- Job: join one saddle of a bought drive axle to the chassis of a 336 kg battery vehicle.
- Datum: the point on the saddle's flat top midway between its two holes; x along travel, y toward the wheel.
- Saddle top: 84 mm in x, 30 mm in y. Its 8.5 mm holes lie at x = ±30. M8 x 20 screws come up through its 7 mm thick foot.
- Chassis: a vertical 6 mm steel plate stands above, its middle at y = 25, its lower edge straight and level, 10 mm above the saddle's top.
- The wheel's inner face turns at y = 55.
- Load: 1.25 kN upward at rest, doubled over floor joints; up to 75 N m of braking torque about the axle.
- Indoors, on concrete. 800 a year.

The saddle sits 25 mm inboard of the plate that carries it, so this piece is a short bracket in bending. I cut it from 10 mm S235, 90 x 60 mm. At 2.5 kN the moment at the plate's face is 2.5 x 22 = 55 N m. Over a 90 x 10 mm section that is 37 MPa, low enough for a welded joint.

The same 10 mm gives the M8 screws more than one diameter of thread, so no nuts have to be held above the axle. Braking torque loads each screw with 75 / 0.06 = 1,250 N, which is little for M8.

The pad covers the whole saddle and runs 14 mm past the outer face of the chassis plate, which leaves a ledge for a fillet weld on both sides. It ends 13 mm short of the wheel. Laser cutting gives the outline and 4 mm corners, the holes are tapped, and the powder coat follows welding.

The part in CadQuery (millimetres):

```python
"""Axle pad."""

import cadquery as cq

SIDES = (-1, 1)  # toward -x and +x
SADDLE_PITCH = 60
PAD_T = 10

pad = (
    cq.Workplane("XY")
    .box(90, 60, PAD_T, centered=(True, True, False))
    .translate((0, 12, 0))
    .edges("|Z")
    .fillet(4)
)

holes = (
    cq.Workplane("XY")
    .pushPoints([(side * SADDLE_PITCH / 2, 0) for side in SIDES])
    .circle(8 / 2)
    .extrude(PAD_T)
)

result = pad.cut(holes)
```
